A small belt conveyor stands on a flat table on two identical legs. Design the leg.

Datum: the table is z = 0, the belt's middle x = 0. The conveyor's two side plates are 10 mm thick and stand with their inner faces at x = ±32; their lower edge is at z = 64. Each has a hole for one M5 screw per leg at z = 73, with the head sunk from outside so that 4.5 mm is clamped. The belt returns between the plates, with its underside at z = 84. M6 threads wait in the table at x = ±54.

The conveyor weighs about 3 kg, and people will lean on it. The leg also keeps the side plates parallel. Air and floor are dry. With two conveyors a machine, we need 240 a year.

The leg is a spacer as much as a support. It is milled from an aluminium block, whose two flanks, 64 mm apart, set the side plates parallel.

The block rises to z = 82. It overlaps the plates by 18 mm, which surrounds the M5 screws with metal, and stays 2 mm under the returning belt. Each flank has one blind M5 thread, 13.5 mm deep.

At the table it widens to a foot 128 mm long and 10 mm thick. The foot screws at ±54 stand outside the side plates, whose outer faces are at ±42, so a key comes straight down on them. A 7 mm radius eases the corner between foot and block and suits a common cutter. The leg is 16 mm thick.

The model, in build123d:

```python
"""Conveyor leg."""

import math
from collections import namedtuple
from build123d import *

PX = (1, 0, 0)
PY = (0, 1, 0)
PZ = (0, 0, 1)
CUT = Mode.SUBTRACT
LOW = (Align.CENTER, Align.CENTER, Align.MIN)
SIDES = (-1, 1)
PITCH = {3: 0.5, 4: 0.7, 5: 0.8, 6: 1, 8: 1.25, 16: 2}  # ISO 261, coarse
CLEARANCE = {3: 3.4, 4: 4.5, 5: 5.5, 6: 6.6, 8: 9}  # ISO 273, medium
COUNTERBORE = {3: 6.5, 4: 8, 5: 10, 6: 11, 8: 15}
Bolts = namedtuple("Bolts", "size length grip way points head", defaults=["Cap"])


def facing(at, way, x=None):
    """The place at that point whose z axis points along way."""
    return Location(Plane(Vector(at), x_dir=x or (PY if abs(Vector(way).X) > 0.9 else PX), z_dir=way))


def shifted(bolts, place):
    """The same joint, in the coordinates of the unit in which its own unit stands at that place."""
    way = (place * Pos(bolts.way)).position - place.position
    return bolts._replace(way=tuple(way), points=[tuple((place * Pos(p)).position) for p in bolts.points])


def boss(d, points, way, length, mode=Mode.ADD):
    with Locations(*[facing(p, way) for p in points]):
        Cylinder(d / 2, length, align=LOW, mode=mode)


def bore(d, points, way, length):
    boss(d, points, way, length, CUT)


def profile(axis, span, corners, mode=Mode.ADD):
    """Sketches the corners (u, v, and a radius if rounded) square to the axis and extrudes them over the span."""
    plane, way = {"x": (Plane.YZ.offset(span[0]), PX), "y": (Plane.XZ.offset(-span[0]), PY), "z": (Plane.XY.offset(span[0]), PZ)}[axis]
    with BuildSketch(plane) as outline:
        Polygon(*[c[:2] for c in corners], align=None)
        for u, v, radius in (c for c in corners if len(c) == 3):
            fillet(outline.vertices().sort_by_distance((u, v, 0))[0], radius)
    extrude(outline.sketch, span[1] - span[0], dir=way, mode=mode)


def clear(bolts, sunk=0):
    """Clearance holes through the grip, counterbored so deep beyond it."""
    bore(CLEARANCE[bolts.size], bolts.points, bolts.way, bolts.grip)
    if sunk:
        bore(COUNTERBORE[bolts.size], [Vector(p) + Vector(bolts.way) * bolts.grip for p in bolts.points], bolts.way, sunk)


def tap(bolts, through=0):
    """Tapped holes through that thickness, or blind: threaded 2 pitches past the screw and drilled 2 more."""
    pitch, inward = PITCH[bolts.size], -Vector(bolts.way)
    depth = through or math.ceil(2 * (bolts.length - bolts.grip + 2 * pitch)) / 2
    bore(bolts.size, bolts.points, inward, depth)
    if not through:
        bore(bolts.size - pitch, bolts.points, inward, depth + 2 * pitch)


CONVEYOR_L = 280
CHEEK_X = (32, 42)
LEG_Y = (85, CONVEYOR_L - 85)
LEG_T = 16
LEG_TOP = 82
LEG_BOLTS = Bolts(5, 16, 4.5, PX, [(CHEEK_X[0], y, 73) for y in LEG_Y])
LEG_FOOT_BOLTS = Bolts(6, 20, 10, PZ, [(s * 54, 0, 0) for s in SIDES])

x, foot = CHEEK_X[0], LEG_FOOT_BOLTS.grip
half = [(64, 0), (64, foot), (x, foot, 7), (x, LEG_TOP)]
with BuildPart() as leg:
    profile("y", (-LEG_T / 2, LEG_T / 2), half + [(-u, *rest) for u, *rest in half[::-1]])
    clear(LEG_FOOT_BOLTS)
    for turn in (0, 180):
        tap(shifted(LEG_BOLTS._replace(points=LEG_BOLTS.points[:1]), Rot(0, 0, turn) * Pos(0, -LEG_Y[0], 0)))

result = leg.part
```
